One seal must hold air on both sides of a piston in turn. The bore is 50 mm, honed and anodised, with Ra 0.4. The piston is 49.2 mm across, with a groove 4.4 mm wide and 40 mm across at its root, cut in one piece, so the seal has to be stretched over the rim.

Pressure is 10 bar from either side, 15 at proof. The piston moves at up to 800 mm/s over 50.5 mm, from -20 to 70 °C. It is greased once, at assembly, and the supply air brings no oil. Friction should stay low. Ten thousand a year.

NBR stretches over the 49.2 mm rim and suits greased air service at these temperatures. The ring is compression moulded.

Free, it measures 39.2 mm inside and 50.8 mm outside: 5.8 mm of rubber in a 5 mm gap, a squeeze of 14 percent. A solid block squeezed that much would rub hard, so the section is waisted from 3.8 mm to 2.4 mm. It bends as well as compresses, and has room to do so in the 4.4 mm groove. The section is the same on both sides, so it works for pressure from either.

As the grease has to last, the outer face has a round groove 0.3 mm deep. This leaves two narrow beads on the bore with grease held between them. The mould parts on a rounded shoulder, which keeps flash off the beads.

The model, in FreeCAD:

```python
"""Piston seal. Waisted, so that it springs; two beads on the bore hold grease between them."""

import FreeCAD as App
import Part
from FreeCAD import Vector

BORE = 50
PISTON_GROOVE_D = 40
PISTON_SEAL_W, PISTON_SEAL_WAIST, GREASE_R, GREASE_DEPTH = 3.8, 2.4, 0.5, 0.3
SQUEEZE = 0.4

root, crown, side = PISTON_GROOVE_D / 2 - SQUEEZE, BORE / 2 + SQUEEZE, PISTON_SEAL_W / 2

base = Vector(0, 0, -side)
seal = Part.makeCylinder(crown, PISTON_SEAL_W, base).cut(Part.makeCylinder(root, PISTON_SEAL_W, base))
seal = seal.makeFillet(side / 2, [e for e in seal.Edges if isinstance(e.Curve, Part.Circle)])

waist_z = (PISTON_SEAL_WAIST + PISTON_SEAL_W) / 2
grooves = [Part.makeTorus((root + crown) / 2, side, Vector(0, 0, z)) for z in (-waist_z, waist_z)]
grooves.append(Part.makeTorus(crown + GREASE_R - GREASE_DEPTH, GREASE_R))
for groove in grooves:
    seal = seal.cut(groove)

result = seal
Part.show(result)
```
